A thermal camera on an indoor robot looks out through a coated germanium window, 32 mm across and 2 mm thick, which is costly to replace. The window lies in the camera's black front plate with its outer surface 1.5 mm below the plate's face. Around it, at the same depth, the plate has a flat recess 42.3 mm in diameter. The opening behind the window is 29 mm. Design the piece that holds the window's edge and guards it from knocks when the head is handled. It is bonded in, must not narrow the 29 mm opening, and should block as little of the view at wide angles as it can. One goes into each of 120 robots a year.

To guard the window, something must stand proud of the plate, yet a tall collar would cut the view. The answer is a low ring with a flared mouth, turned from 6061 tube, parted off and anodised black like the plate round it.

It is 42 mm outside, 0.15 mm clear all round in its recess for the bond. At 3 mm high it fills the 1.5 mm recess and stands 1.5 mm above the face, so a flat object meets the ring before it meets the germanium.

The bore is 29 mm, equal to the opening behind, and covers the window's edge by 1.5 mm all round. Only the first 0.6 mm of it is straight. From there it opens to 35 mm at the top, about 51° from the axis, which keeps slanting rays free. The outer top edge has a 0.5 mm chamfer.

The part in build123d (millimetres):

```python
"""Thermal ring."""

import math
from build123d import *

THERMAL_RING = (42, 29)


def profile(*points):
    """The half section of a turned piece as (radius, z); a third figure chamfers that corner."""
    out = []
    for before, p, after in zip(points[-1:] + points[:-1], points, points[1:] + points[:1]):
        for q in (before, after) if len(p) > 2 else (None,):
            share = p[2] / math.dist(p[:2], q[:2]) if q else 0
            out.append(tuple(a + (b - a) * share for a, b in zip(p[:2], (q or p)[:2])))
    return out


def half_section(points):
    with BuildSketch(Plane.XZ, mode=Mode.PRIVATE) as section:
        Polygon(*points, align=None)
    return section.sketch


THERMAL_BEZEL = profile((THERMAL_RING[1] / 2, 0), (THERMAL_RING[0] / 2, 0), (THERMAL_RING[0] / 2, 3, 0.5), (THERMAL_RING[1] / 2 + 3, 3), (THERMAL_RING[1] / 2, 0.6))

with BuildPart() as bezel:
    revolve(half_section(THERMAL_BEZEL), Axis.Z)

result = bezel.part
```
